- Leads a servo's three-wire cable through the end wall of its case, keeps dust out and protects the wires from the edge.
- Datum: the outside of the wall, on the cable's axis. The wall is 1.75 mm thick.
- The opening is a notch 4.7 mm wide at its floor, widening to about 4.85 mm, with R0.3 lower corners. A tongue of the upper case closes it at 4.4 mm height. The part is dropped in from above before the case is closed.
- Wires: three, each 1.4 mm across. Inside the wall they lie as a triangular bundle; outside they run as a flat row standing on edge, 4.2 mm high.
- The cable is tugged and bent in use, and grease may reach it from the drive.
- At most 6 mm may stand out from the wall.
- Needed: 50,000 a year.

Sealing and bend relief both call for a soft part, and the grease calls for NBR. It is moulded round a side core that leaves the wire passage.

The neck is 5.0 × 4.7 mm, 0.3 mm over the notch each way, so closing the case squeezes it onto the wires. Three 1.4 mm wires make a bundle 3.0 mm across; the passage is 2.9 × 2.8 mm and grips them.

A flange 1 mm thick on each side of the 1.8 mm neck stops the part from being pulled through. The flanges are 7.0 mm wide, so they overlap the notch by more than 1 mm at each side.

Outside, a 4 mm boot flares from 5.8 × 4.6 to 6.8 × 5.8 mm. Its passage changes from the round bundle to a slot 4.2 mm high and 2.2 mm wide, so the wires fan out into their flat row without a sharp bend. In all it stands out 5 mm.

The part in CadQuery (millimetres):

```python
"""Grommet. Along X, with the outside of the case wall at x = 0."""

import cadquery as cq

EDGE_R = 0.3
WIRE_D = 1.4
GROMMET_W, GROMMET_H, GROMMET_R, GROMMET_FLANGE, FLANGE_R, BOOT_L = 7.0, 4.8, 1.2, 1.0, 0.2, 4.0
BOOT_ROOT, BOOT_MOUTH = (5.8, 4.6), (6.8, 5.8)
BOOT_CROWN, BOOT_FLANK = 0.35, 0.32  # shares of the width and of the height that stay flat
NECK_W = 5.0
NECK_H = 4.7
NECK_R = 0.3
NECK_L = 1.8
WAIST, MOUTH = (2.9, 2.8), (3 * WIRE_D, 2.2)  # the passage gathers the flat lead into a bundle 3.0 across, and grips it


def boot_section(width, height):
    y, z = width / 2, height / 2
    side = [(y * BOOT_CROWN, -z), (y, -z * BOOT_FLANK), (y, z * BOOT_FLANK), (y * BOOT_CROWN, z)]
    points = side + [(-a, -b) for a, b in side]
    return cq.Sketch().polygon(points + points[:1]).vertices().fillet(EDGE_R)


def rounded_block(x, length, width, height, radius):
    return (
        cq.Workplane("YZ", origin=(x, 0, 0))
        .rect(width, height)
        .extrude(length)
        .edges("|X")
        .fillet(radius)
    )


def lead_passage():
    funnel = (
        cq.Workplane("YZ", origin=(-GROMMET_FLANGE - BOOT_L, 0, 0))
        .slot2D(*MOUTH, angle=90)
        .workplane(offset=BOOT_L)
        .slot2D(*WAIST, angle=90)
        .loft()
    )
    bore = (
        cq.Workplane("YZ", origin=(-GROMMET_FLANGE, 0, 0))
        .slot2D(*WAIST, angle=90)
        .extrude(NECK_L + 2 * GROMMET_FLANGE)
    )
    return funnel.union(bore)


outer_flange = (
    rounded_block(-GROMMET_FLANGE, GROMMET_FLANGE, GROMMET_W, GROMMET_H, GROMMET_R)
    .faces("<X or >X")
    .edges()
    .fillet(FLANGE_R)
)
inner_flange = rounded_block(NECK_L, GROMMET_FLANGE, GROMMET_W, GROMMET_H, GROMMET_R)
neck = rounded_block(0, NECK_L, NECK_W, NECK_H, NECK_R)
boot = (
    cq.Workplane("YZ", origin=(-GROMMET_FLANGE - BOOT_L, 0, 0))
    .placeSketch(
        boot_section(*BOOT_MOUTH),
        boot_section(*BOOT_ROOT).moved(cq.Location(cq.Vector(0, 0, BOOT_L))),
    )
    .loft()
)

result = outer_flange.union(neck).union(inner_flange).union(boot).cut(lead_passage())
```
